Skimmed oil leaves a sloping channel through this outlet and runs down a hose to a waste can.

Datum: the outer face of the channel's end plate, at the centre of its hole.

- The hole is 16.6 mm; its lowest point is level with the channel's floor. The plate is 1.2 mm steel.
- The channel, and so the outlet's axis, falls 5 degrees.
- The tank's lid lies 16.5 mm below the datum, and no part may touch it.
- Hose: 3/4 in (19 mm) bore, pushed on by hand and held by a clamp 9 mm wide. It must not creep off.
- Flow: about 4 litres an hour by gravity, with nothing to dam it.
- Oil and coolant to 70 °C. Yearly need: 1,500.

The hose fixes the outside at 19 mm. The bore is 17 mm, so its lowest line lies 0.2 mm under the edge of the channel's hole, and no sill holds oil back. The part is turned from 304 tube and welded to the plate.

The first 11 mm stay round, for the 9 mm clamp. Beyond them a bead of 20.5 mm keeps the clamped hose from creeping off. It rises at 20 degrees on the tip's side, so the hose pushes on easily, and is square towards the clamp. The tube stock must be thick enough to cover the bead.

Beyond the bead, the upper part is milled away to leave an open lip 11 mm high, with a 5 mm radius at its root.

The slope limits the length. At 31 mm the tip's underside is still 4.3 mm over the lid.

CAD program (CadQuery, mm):

```python
"""Spout."""

import math

import cadquery as cq

SPOUT_D, SPOUT_BORE, SPOUT_L, SPOUT_H, SPOUT_R = 19, 17, 31, 11, 5  # takes a hose of 3/4 in bore
CLAMP_L, BEAD_D, BEAD_W, BEAD_RAMP = 11, 20.5, 3, 20  # its root is left round and beaded for a 9 mm hose clamp (DIN 3017)

ramp_l = (BEAD_D - SPOUT_D) / 2 / math.tan(math.radians(BEAD_RAMP))

spout = (
    cq.Workplane("XY")
    .polyline([
        (0, SPOUT_BORE / 2),
        (SPOUT_L, SPOUT_BORE / 2),
        (SPOUT_L, SPOUT_D / 2),
        (CLAMP_L + BEAD_W, SPOUT_D / 2),  # the bead ramps up from the tip's side
        (CLAMP_L + BEAD_W - ramp_l, BEAD_D / 2),
        (CLAMP_L, BEAD_D / 2),
        (CLAMP_L, SPOUT_D / 2),
        (0, SPOUT_D / 2),
    ])
    .close()
    .revolve(360, (0, 0, 0), (1, 0, 0))
)

# beyond the bead it is an open lip
opening = (
    cq.Workplane("XZ", origin=(CLAMP_L + BEAD_W, 0, SPOUT_H - SPOUT_D / 2))
    .rect(2 * SPOUT_L, SPOUT_D, centered=False)
    .extrude(SPOUT_D, both=True)
    .edges("|Y")
    .fillet(SPOUT_R)
)

result = spout.cut(opening)
```
